Cooling air enters a delivery robot through its floor, and this part closes that inlet and carries the filter. The opening is 46 × 128 mm with 8 mm corners; take its centre as datum. The 3 mm floor is about 230 mm above ground there and curves up towards the front. A foam mat, 41.6 × 123.6 × 10 mm, must be held against a shelf 249.2 mm above ground. Two M4 threaded inserts, 74 mm either side of the centre across the robot, open downwards at 234.5 mm. Two fans draw at most 76 m³/h. A technician changes the mat from below, in the wet and the dirt. 150 are made a year.

The door should come away with the mat lying in it, so it is a tray with a flange. Its spigot, 45 × 127 mm, enters the opening with 0.5 mm all round and holds the mat inside a 2 mm wall. Six ribs bear the mat at 241 mm, and a ledge 1.5 mm wide runs round inside the wall at that height. This leaves 8.2 mm below the shelf, so that the 10 mm foam is squeezed by 1.8 mm along its whole edge, and a mat cut 0.5 mm thin still by 1.3 mm. Ribs 1.5 mm lower would squeeze the foam by only 0.3 mm: the thin mat would leave a gap of 0.2 mm, where air slips past.

Twelve slots of 38 × 6 mm let air in and water out. They open 2,650 mm², so the air moves at 8 m/s at most. The ribs stand on the lands between slots, and the ledge stops at the slots' ends, so they block none of them.

The flange, 58 × 160 mm, is flat below, while its upper face follows the curved floor. That face, the ribs and the deep tray would need an expensive mould, and 150 a year don't repay it, so the door is printed in PA12 powder. Two 4.5 mm holes take the screws.

The part in CadQuery (millimetres):

```python
"""Filter door. Two screws from below, and it comes off with the filter mat lying in it.

x points to the robot's rear, y to its right, z up. The origin lies on the ground, 320 behind the centre of the opening.
"""

import math
import cadquery as cq

FULLNESS = 4.5
BOND = 0.15  # gap between the curved floor and the door's flange
UNDER_Z0 = 229
UNDER = [(366, -386, 356, 231), (320, -377, 351, 227), (280, -368, 346, 223), (256, -359, 339, 217), (240, -345, 327, 205), (231, -325, 308, 186), (UNDER_Z0, -298, 282, 162)]
VENT_W = 6
INLET_L = 38
INLET_X = -320
INLET = (46, 128, 8)
DOOR_Z = 226
DOOR_LAP = 6
DOOR_SCREW = 74
DOOR_SCREWS = [(INLET_X, side * DOOR_SCREW) for side in (-1, 1)]
MAT_Z = 241
MAT_ROOM = 8.2  # from ribs and ledge to the shelf; squeezes the mat by 1.8
MAT_INSET = 2.5
MAT_LEDGE = 1.5  # width of the ledge under the mat's edge; it stops at the slots' ends
INLETS = [(INLET_X, 10 * k - 55) for k in range(12)]
DUCT_WALL = 2.5
Y = cq.Vector(0, 1, 0)
Z = cq.Vector(0, 0, 1)
CLEAR = {3: 3.4, 4: 4.5, 5: 5.5, 6: 6.6, 8: 9}


def window(at, length, width, radius, z, height):
    """Upright blocks with rounded corners, one centred on each point."""
    return (
        cq.Workplane("XY", origin=(0, 0, z))
        .pushPoints(at)
        .box(length, width, height, centered=(True, True, False))
        .edges("|Z")
        .fillet(radius)
    )


def plan_point(row, angle):
    """A point of a row's outline; angle 0 is the middle of the rear, 90 that of the right side."""
    z, front, rear, half = row
    c, s = math.cos(math.radians(angle)), math.sin(math.radians(angle))
    r = (abs(c) ** FULLNESS + abs(s) ** FULLNESS) ** (-1 / FULLNESS)
    return cq.Vector((front + rear) / 2 + (rear - front) / 2 * r * c, half * r * s, z)


def outline(points):
    """A smooth closed curve through points that begin in the middle of the rear: one spline a side."""
    count = len(points) // 2
    sides = [points[:count + 1], points[count:] + points[:1]]
    return cq.Wire.assembleEdges([
        cq.Edge.makeSpline(
            s,
            tangents=[Y * (s[1].y - s[0].y), Y * (s[-1].y - s[-2].y)],
            parameters=list(range(count + 1)),
            scale=False,
        )
        for s in sides
    ])


def evenly(rows, count):
    """Rows at even steps, on curves through the given ones that never overshoot them."""
    steps = [math.hypot(b[0] - a[0], b[3] - a[3]) for a, b in zip(rows, rows[1:])]
    rates = [[(v - u) / h for u, v in zip(a, b)] for a, b, h in zip(rows, rows[1:], steps)]
    slopes = [rates[0], *([2 * p * q / (p + q) if p * q > 0 else 0 for p, q in zip(a, b)] for a, b in zip(rates, rates[1:])), rates[-1]]
    out = []
    for i in range(count):
        s, k = i * sum(steps) / (count - 1), 0
        while k < len(steps) - 1 and s > steps[k]:
            s, k = s - steps[k], k + 1
        t, h = s / steps[k], steps[k]
        out.append([(1 + 2 * t) * (1 - t) ** 2 * a + t * (1 - t) ** 2 * h * p + t * t * (3 - 2 * t) * b + t * t * (t - 1) * h * q for a, b, p, q in zip(rows[k], rows[k + 1], slopes[k], slopes[k + 1])])
    return out


def skin(rows, wall):
    """The smooth body through the rows, or the room that lies one wall inside it."""
    grid = [[plan_point(row, 9 * k) for k in range(40)] for row in rows]
    way, curves = math.copysign(1, rows[-1][0] - rows[0][0]), []
    for i, points in enumerate(grid):
        before, after = grid[max(i - 1, 0)], grid[min(i + 1, len(grid) - 1)]
        normals = [(points[(k + 1) % 40] - points[k - 1]).cross(after[k] - before[k]).normalized() * way for k in range(40)]
        if i == len(grid) - 1:
            normals = [Z * way] * 40
        elif i == 0:
            normals = [cq.Vector(n.x, n.y, 0) * (1 / (n.x ** 2 + n.y ** 2)) for n in normals]
        curves.append(outline([p - n * wall for p, n in zip(points, normals)]))
    return cq.Solid.makeLoft(curves)


def inlet(grow, z, height):
    length, width, radius = INLET
    return window([(INLET_X, 0)], length + 2 * grow, width + 2 * grow, radius + grow, z, height)


ribs = (
    cq.Workplane("XY", origin=(0, 0, DOOR_Z))
    .pushPoints([(x, (y + beside) / 2) for (x, y), (_, beside) in zip(INLETS[::2], INLETS[1::2])])
    .box(INLET[0] - 4, 2, MAT_Z - DOOR_Z, centered=(True, True, False))
)
screw_holes = (
    cq.Workplane("XY", origin=(0, 0, DOOR_Z - 1))
    .pushPoints(DOOR_SCREWS)
    .circle(CLEAR[4] / 2)
    .extrude(40)
)

door = (
    window([(INLET_X, 0)], INLET[0] + 2 * DOOR_LAP, 2 * (DOOR_SCREW + DOOR_LAP), 6, DOOR_Z, 30)
    .cut(skin(evenly(UNDER, 22), -BOND))
    .union(inlet(-0.5, DOOR_Z, MAT_Z + MAT_ROOM - 0.5 - DOOR_Z))
    .cut(inlet(-MAT_INSET, MAT_Z, 30))
    .cut(inlet(-MAT_INSET - MAT_LEDGE, DOOR_Z + DUCT_WALL, 30))  # narrower below the mat, which leaves the ledge
    .union(ribs)  # ribs under the mat
    .cut(window(INLETS, INLET_L, VENT_W, VENT_W / 2 - 0.2, 0, DOOR_Z + DUCT_WALL))
    .cut(screw_holes)
)

result = door
```
